People's shoes and hands must be kept off the tyres of a low indoor robot, and the piece that does it should catch the eye. One covers both wheels of a side; 800 a year.

Datum: ground midway between the wheels, x along, y outward, z up, mm.

Tyres: Ø84, axes x ±53, z 42, from y 80 to 116.5. The piece is clamped between a side wall's flange (top z 100, y 60.5 to 77.5) and the deck sheet (underside z 101.5). Deck screws M3 pass at (±67.5,67). The flange also has Ø3.4 holes at (±38,67), open below for nuts.

The deck has a notch, x ±26.5 at y 76 widening to ±34.5 at y 96, which must be filled. Beside it the deck, 1.5 mm thick, reaches y 96. At x ±79 its ends fold down at 47 degrees, and the piece must clear them. Stay inside y 116.

A careless hand pushes down with 50 N anywhere over a tyre.

The clamped gap is 1.5 mm, which sets the sheet: S355MC steel, laser cut, folded and powder coated red. A strip 150 mm long lies in the gap, with 3.4 mm holes for the deck screws and two 3 mm holes for pressed-in studs.

Over each tyre a wing slopes down at 12 degrees to y 108, nearly 10 mm above the rubber. It has a flap folded down at each end. A skirt at 39 degrees and the inner flaps fill the notch. Small windows part skirt and wings, so that each can bend at its own angle.

A 50 N push at the wing's outer edge has a lever of 30 mm: 1,500 N mm on a root 49 mm wide is 82 MPa, against 355. The screws concentrate the stress, though. In 5052 aluminium, which yields at about 190 MPa, I estimate first yield at about 42 N there and 62 N over the tyre's middle, so the edge would fall short by 8 N. The steel's 355 MPa lifts these to about 78 and 116 N, for some 60 g more a piece. The sheet is ordered no harder than HRB 80, the usual limit for pressed-in steel studs.

Front and rear match, so one piece fits both sides.

The part in FreeCAD (millimetres):

```python
"""Fender. The left fender, drawn with outward as -y: a strip under the deck, a skirt in the deck's notch, and a wing with two flaps over each tyre."""

import math
import FreeCAD as App
import Part
from FreeCAD import Vector

T, BEND_R, CORNER_R = 1.5, 1.5, 1.5  # S355MC steel; in 5052 aluminium the wing's edge would yield at 42 N
CLEAR_M3 = 3.4
STUD_HOLE = 3
DECK_Z = 103
DECK_SCREW_X, FLANGE_SCREW_Y = 67.5, 67
SIDE_Y = 77.5
SIDE_FLANGE = 17
STUD_X = 38
FENDER_Y, WING_ANGLE, FLAP_LAND = 78, 12, 1.2
MID_FLAP_EDGE, MID_FLAP_ANGLE, MID_FLAP, MID_FLAP_TIP = ((25, 3), (35, 31)), 32, 18, (11, 21.5)  # edges: x, and down the wing
END_FLAP_EDGE, END_FLAP_ANGLE, END_FLAP, END_FLAP_TIP = ((76.3, 3), (74.5, 30.7)), 36, 21, (14, 20.5)
SKIRT_ANGLE, SKIRT, SKIRT_X = 39, 19.5, (23.5, 11)
SKIRT_RELIEF = 4  # slits at the ends of the skirt's bend keep the flaps off the die
SIDES = (-1, 1)


def tan(degrees):
    return math.tan(math.radians(degrees))


def cos(degrees):
    return math.cos(math.radians(degrees))


def both_sides(half):
    """An outline from its half at +u."""
    return [*half, *[(-p[0], *p[1:]) for p in reversed(half)]]


def make_plane(origin, x_dir, z_dir):
    return App.Placement(origin, App.Rotation(x_dir, z_dir.cross(x_dir), z_dir, "ZXY"))


def normal(plane):
    return plane.Rotation.multVec(Vector(0, 0, 1))


def outline(plane, points):
    """A polygon on a plane; a third number rounds that corner."""
    corners = []
    for i, (u, v, *radius) in enumerate(points):
        p = Vector(u, v, 0)
        if radius:
            r = radius[0]
            before = (Vector(*points[i - 1][:2]) - p).normalize()
            after = (Vector(*points[(i + 1) % len(points)][:2]) - p).normalize()
            half = before.getAngle(after) / 2
            reach = r / math.tan(half)
            middle = p + (before + after).normalize() * (r / math.sin(half) - r)
            corner = [p + before * reach, middle, p + after * reach]
        else:
            corner = [p]
        corners.append([plane.multVec(q) for q in corner])
    edges = []
    for corner, following in zip(corners, corners[1:] + corners[:1]):
        if len(corner) > 1:
            edges.append(Part.Arc(*corner).toShape())
        edges.append(Part.LineSegment(corner[-1], following[0]).toShape())
    return Part.Face(Part.Wire(edges))


def plate(plane, points):
    """A face of a sheet piece; the metal lies behind the plane."""
    return outline(plane, points).extrude(normal(plane) * -T)


def pierce(part, plane, places, diameter):
    """Round holes through a face of a sheet piece."""
    down = normal(plane) * -1
    return part.cut([Part.makeCylinder(diameter / 2, T, plane.multVec(Vector(*p)), down) for p in places])


def hinged(face, a, b, angle):
    """The plane of a flange on the edge a to b of a face, which lies to the edge's right: x along the edge, y down the flange."""
    start = face.multVec(Vector(*a))
    along = (face.multVec(Vector(*b)) - start).normalize()
    return make_plane(start, along, App.Rotation(along, -angle).multVec(normal(face)))


def fold(part, face, a, b, angle, points, spans=None):
    """The part with a flange and its bend, and the flange's plane. spans: the stretches of the edge that are bent."""
    flange, length, outer = hinged(face, a, b, angle), math.dist(a, b), BEND_R + T
    along, up = flange.Rotation.multVec(Vector(1, 0, 0)), normal(face)
    setback, out = outer * tan(angle / 2), up.cross(along)
    section = make_plane(flange.Base - out * setback - up * outer, up, along * -1)
    wedge = [(0, 0), *[polar(r, a) for r, a in ((outer + T, 0), ((outer + T) / cos(angle / 2), angle / 2), (outer + T, angle))]]
    part = part.fuse(plate(flange, points)).cut(outline(section, wedge).extrude(along * length))

    inside = [section.multVec(Vector(*polar(BEND_R, a))) for a in (0, angle / 2, angle)]
    outside = [section.multVec(Vector(*polar(outer, a))) for a in (0, angle / 2, angle)]
    arc = Part.Face(Part.Wire([
        Part.LineSegment(inside[0], outside[0]).toShape(),
        Part.Arc(*outside).toShape(),
        Part.LineSegment(outside[2], inside[2]).toShape(),
        Part.Arc(*reversed(inside)).toShape(),
    ]))
    for start, end in spans or [(0, length)]:
        part = part.fuse(arc.translated(along * start).extrude(along * (end - start)))
    return part.removeSplitter(), flange


def polar(r, degrees):
    return r * cos(degrees), r * cos(90 - degrees)


def beside(a, b, distance):
    """The line from a to b, moved to its right."""
    x, y, _ = (Vector(*b) - Vector(*a)).normalize() * distance
    return [(p[0] + y, p[1] - x) for p in (a, b)]


DECK_SCREWS = [(i * DECK_SCREW_X, -FLANGE_SCREW_Y) for i in SIDES]
STUDS = [(i * STUD_X, -FLANGE_SCREW_Y) for i in SIDES]
FENDER_TOP = App.Placement(Vector(0, 0, DECK_Z - T), App.Rotation())

mid_in, mid_out = beside(*MID_FLAP_EDGE, FLAP_LAND)
end_in, end_out = beside(*END_FLAP_EDGE, -FLAP_LAND)
(near, _), (far, _), (root, tip) = mid_in, end_in, SKIRT_X

fender = plate(FENDER_TOP, both_sides([(far, -FENDER_Y), (far, SIDE_FLANGE - SIDE_Y, CORNER_R)]))
fender, _ = fold(fender, FENDER_TOP, (root, -FENDER_Y), (-root, -FENDER_Y), SKIRT_ANGLE,
                 [(root + p[0], *p[1:]) for p in both_sides([(root, 0), (root, T), (tip, SKIRT, CORNER_R)])],
                 spans=[(SKIRT_RELIEF, 2 * root - SKIRT_RELIEF)])

# bend reliefs
low, high = -FENDER_Y - 1.5 * T, -FENDER_Y + 1.5 * T
for i in SIDES:
    fender = fender.cut(plate(FENDER_TOP, [(i * root, low, 0.8), (i * near, low, 0.8), (i * near, high, 0.8), (i * root, high, 0.8)]))

for end in SIDES:
    start = far if end > 0 else -near

    def on_wing(points):
        return [(start - end * x, v) for x, v in points]

    fender, wing = fold(fender, FENDER_TOP, (start, -FENDER_Y), (start - far + near, -FENDER_Y), WING_ANGLE,
                        on_wing([(near, 0), mid_in, *MID_FLAP_EDGE, mid_out, end_out, *END_FLAP_EDGE[::-1], end_in, (far, 0)]))
    for edge, angle, reach, tips, way in ((MID_FLAP_EDGE, MID_FLAP_ANGLE, MID_FLAP, MID_FLAP_TIP, -end), (END_FLAP_EDGE, END_FLAP_ANGLE, END_FLAP, END_FLAP_TIP, end)):
        length = math.dist(*edge)
        flap = [(0, 0), (length, 0), (length, T), (tips[1], reach, CORNER_R), (tips[0], reach, CORNER_R), (0, T)]
        fender, _ = fold(fender, wing, *on_wing(edge)[::way], angle, [(p[0] if way > 0 else length - p[0], *p[1:]) for p in flap])

fender = pierce(fender, FENDER_TOP, DECK_SCREWS, CLEAR_M3)
fender = pierce(fender, FENDER_TOP, STUDS, STUD_HOLE)

result = fender.removeSplitter()
Part.show(result)
```
